Pushed by a roller, this part grips the flank of a hardened rail 10 mm from the rail's middle, touching it only from 14 to 16.6 mm above the rail's foot. On an axis at height 14, square to the rail, it slides 0.24 mm, plus 0.2 mm of setting each way, in a 17 mm chamber with its floor 12.4 mm from the middle, then through an 8 mm window with a 7.5 × 1 O-ring; two disc springs, 8.2 mm inside and 1.1 high together, lie on that floor. With the jaw's tip at 9.83 the roller, 5 × 12 mm, bears at 15.8, and it and its cage need 14 mm of guided height, centred on the axis, out to at most 27; a 2 mm pin parallel to the rail, 15.2 from the middle and 4.5 above the axis, ends 5.8 short of it, on the left in one position and on the right in the other. It takes 8,600 N endwise and 860 N along the rail, in coolant mist; 4,000 a year.

Roller and rail both press hard on small areas, in coolant mist, so the jaw is 440C stainless. It is turned, milled, hardened to about 58 HRC and ground where it grips, runs and fits.

The head, 16.97 mm across, is the only close fit and carries the 860 N into the chamber wall. The 7.8 mm shank has 0.2 mm of play in its window. A 30° lead at its tip spares the O-ring.

The tip is relieved by 0.3 mm except for a land 1.8 mm high, 14.2 to 16.0 mm above the foot, so it can't touch anything outside the permitted strip. The land's 12 mm² carry 8,600 / 12 = 717 MPa.

Behind the head a fork, 14.1 mm between its prongs and 10 mm long, keeps roller and cage square. Two 2.1 mm keyways, one on each side, let the same jaw serve both positions. The free one vents the disc springs' room.

CAD program (OpenSCAD, mm):

```openscad
// Jaw. Its land (z = 0) grips the rail. The inner roller runs on its head, and its fork keeps rollers and cage square; y is up.

$fn = 96;
eps = 0.01;

SINK = 0.2;
RAIL_W = 20;  // profile rail 20 (ISO 12090)
RAIL_FOOT = -4;  // heights on the rail count from 4 above its foot
FLANK_Z = RAIL_FOOT + 14;  // the ball tracks end here, and the plain flank of the rail's head runs 2.6 further up
LEAD = 30;
BORE_DEEP = 18.5;
JAW_X = 28.5;
JAW_Z = 10;
CHAMBER_D = 17;
FLOOR_Y = 12.4;
WINDOW_D = 8;
KEY_D = 2;
KEY_L = 4;
KEY_SUNK = 0.2;
KEY_Z = 14.5;
STROKE = 8;
SLOPE = 0.06;
ROLLER_D = 5;
ROLLER_L = 12;
WEDGE_T = 1.8;
JAW_TRAVEL = STROKE / 2 * SLOPE;
FLAT_Y = 22.6;
INNER_Y = FLAT_Y - WEDGE_T - ROLLER_D / 2 / cos(atan(SLOPE));
CAGE_BASE = 2;
JAW_PLAY = 0.03;  // the nickel plating in the chamber takes half of it
SHANK_PLAY = 0.2;
FORK_PLAY = 0.1;
GAP = 0.07;  // to the rail when open. Of the other 0.17 of its travel, the clamp's body and rollers give 0.05 at 3,000 N and 0.13 at 8,600 N
LAND_Z = FLANK_Z + 0.2;
LAND_H = 1.8;
LAND_PROUD = 0.3;
SHANK_LEAD = 0.6;
SHANK_R = 0.5;
FORK_W = CAGE_BASE + ROLLER_L + FORK_PLAY;
FORK_L = 10;
FORK_R = 0.381;
PRONG_W = 8;
DISC_FITTED = 0.55;
JAW_D = WINDOW_D - SHANK_PLAY;
JAW_HEAD_D = CHAMBER_D - JAW_PLAY;
JAW_Y = RAIL_W / 2 + GAP - JAW_TRAVEL;
JAW_L = INNER_Y - ROLLER_D / 2 - JAW_Y;
JAW_SHANK = FLOOR_Y + 2 * DISC_FITTED - JAW_Y;
KEYWAY_W = KEY_D + FORK_PLAY;
KEYWAY_X = JAW_X - BORE_DEEP - KEY_SUNK - KEY_L;
SIDES = [-1, 1];

shank = JAW_D / 2;
head = JAW_HEAD_D / 2;
end = JAW_L + FORK_L;

module section() {
    polygon(concat(
        [[0, 0], [shank - SHANK_LEAD * tan(LEAD), 0], [shank, SHANK_LEAD]],
        [for (a = [180:-5:90])
            [shank + SHANK_R + SHANK_R * cos(a), JAW_SHANK - SHANK_R + SHANK_R * sin(a)]],
        [[head - SINK, JAW_SHANK], [head, JAW_SHANK + SINK], [head, end], [0, end]]
    ));
}

// relief over the ball tracks
module relief() {
    translate([0, 0, -eps])
        linear_extrude(LAND_PROUD + eps)
            difference() {
                circle(shank);
                translate([-shank, LAND_Z - JAW_Z])
                    square([JAW_D, LAND_H]);
            }
}

module fork() {
    rotate([90, 0, 90])
        linear_extrude(2 * (head + eps), center = true)
            hull() {
                for (side = SIDES)
                    translate([side * (FORK_W / 2 - FORK_R), FORK_R])
                        circle(FORK_R);
                translate([-FORK_W / 2, FORK_L])
                    square([FORK_W, eps]);
            }
}

// blunt edges on its prongs
module blunt_edges() {
    for (side = SIDES)
        translate([side * (PRONG_W + head) / 2, 0, (FORK_L + eps) / 2])
            cube([head, JAW_HEAD_D, FORK_L + eps], center = true);
}

// a keyway for each side of the clamp; the free one vents the disc springs' room
module keyways() {
    for (side = SIDES)
        linear_extrude(end)
            hull()
                for (x = [KEYWAY_X, 2 * head - KEYWAY_X])
                    translate([side * x, KEY_Z - JAW_Z])
                        circle(d = KEYWAY_W);
}

module jaw() {
    difference() {
        rotate_extrude() section();
        relief();
        translate([0, 0, JAW_L]) {
            fork();
            blunt_edges();
        }
        keyways();
    }
}

jaw();
```
